Collects liquid refrigerant from one leaning condenser coil and drains it into a manifold below.

- Datum O: on the line of the coil's outlets, at the coil's mid-height. The line leans 32° from upright, its foot outward.
- 22 copper stubs, 12.7 mm outside, meet the line at right angles to the plane in which it leans. They stand at ±15.9 mm from O and then every 63.5 mm, out to ±650.9 mm. Each ends 9 mm short of the line.
- Manifold: level copper tube, 76 mm outside with a 5 mm wall, in the plane of the lean, 705 mm below O. Its top is free for a joint from 230 to 600 mm outward of O.
- All joints are brazed. The upper end gets a plug 8 mm thick.
- R134a, relief at 24 bar.
- 120 a year.

The row of stubs leans but the manifold wants an upright joint, so the header is one copper tube with a single 32° bend near its foot. That saves a brazed elbow.

The tube is 28 × 1.5 mm. At 24 bar the wall carries 2.4 × 25 / 3 = 20 MPa, and about 33 MPa between the two middle holes, which are closest. The stubs enter through 22 holes of 12.8 mm, drilled in one wall only, and reach 3.5 mm into the bore. The 0.1 mm of play is for the braze.

The top ends 670 mm from O, so the plug clears the last hole by nearly 5 mm. The bend has a radius of 56 mm, twice the diameter, and begins some 20 mm past the lowest hole, which keeps that hole round. The straight foot drops into the manifold 368 mm outward of O and ends 9 mm inside its bore.

CAD program (FreeCAD, mm):

```python
"""Rear liquid header. The origin is the middle of its upper end, 670 mm up the line from O; y points outward and z up."""

import FreeCAD as App
import Part
from FreeCAD import Vector
from math import cos, radians, sin, tan

FRAME_T = 4
SHEET_T = 2
MID_Z, MID_HIGH = 1125, 200
MID_TOP = MID_Z + MID_HIGH
TUBE_D = 12.7
TUBE_PITCH = 31.75
ROW = 27.5
COURSES = 44
COIL_HIGH = COURSES * TUBE_PITCH
CIRCUIT_Z = [(s * (k + 0.5) * TUBE_PITCH, s * (k + 1.5) * TUBE_PITCH) for k in range(0, COURSES // 2, 2) for s in (1, -1)]  # the two courses of each circuit of six tubes
TUBE_Z = [inner for inner, _ in CIRCUIT_Z]  # the courses that enter the headers
PLATE_FACE = 45
TRAY_Z = MID_TOP - FRAME_T
COIL_Z = TRAY_Z + SHEET_T
INNER_FOOT_Y, LEAN = 835, 32
HEADER_END = 670
LIQUID_HEADER_D = 28
COPPER_WALL = 1.5
LIQUID_MANIFOLD_Z = 1220
BRAZE_PLAY = 0.1
X = Vector(1, 0, 0)


def holes(d, mouths, way, depth):
    return [Part.makeCylinder(d / 2, depth, mouth, way) for mouth in mouths]


def bent_tube(points, d, wall, radius):
    """A tube along the points, with the first one at the origin."""
    start, knee, end = [p - points[0] for p in points]
    back = (start - knee).normalize()
    ahead = (end - knee).normalize()
    inward = (back + ahead).normalize()
    half_bend = (knee - start).getAngle(end - knee) / 2
    setback = radius * tan(half_bend)
    bend_start = knee + back * setback
    bend_mid = knee + inward * (radius / cos(half_bend) - radius)
    bend_end = knee + ahead * setback
    path = Part.Wire([
        Part.LineSegment(start, bend_start).toShape(),
        Part.Arc(bend_start, bend_mid, bend_end).toShape(),
        Part.LineSegment(bend_end, end).toShape(),
    ])

    def sweep(r):
        section = Part.Wire([Part.Circle(start, knee - start, r).toShape()])
        return path.makePipeShell([section], True, False)

    return sweep(d / 2).cut(sweep(d / 2 - wall))


def coil_place():
    """Place of the leaning coil."""
    lean_y = INNER_FOOT_Y - COIL_HIGH / 2 * sin(radians(LEAN))
    lean_z = COIL_Z + PLATE_FACE * sin(radians(LEAN)) + COIL_HIGH / 2 * cos(radians(LEAN))
    return App.Placement(Vector(0, lean_y, lean_z), App.Rotation(X, LEAN))


def on_coil(y, z):
    """A point of the coil, with z counted upward."""
    return coil_place().multVec(Vector(0, y, z))


def liquid_header_route():
    top, knee = on_coil(-ROW, HEADER_END), on_coil(-ROW, -HEADER_END - 25)
    return [top, knee, Vector(0, knee.y, LIQUID_MANIFOLD_Z + 24)]


route = liquid_header_route()
header = bent_tube(route, LIQUID_HEADER_D, COPPER_WALL, 2 * LIQUID_HEADER_D)
header = header.cut(holes(TUBE_D + BRAZE_PLAY, [on_coil(-ROW, z) - route[0] for z in TUBE_Z], Vector(-1, 0, 0), LIQUID_HEADER_D))

result = header
Part.show(result)
```
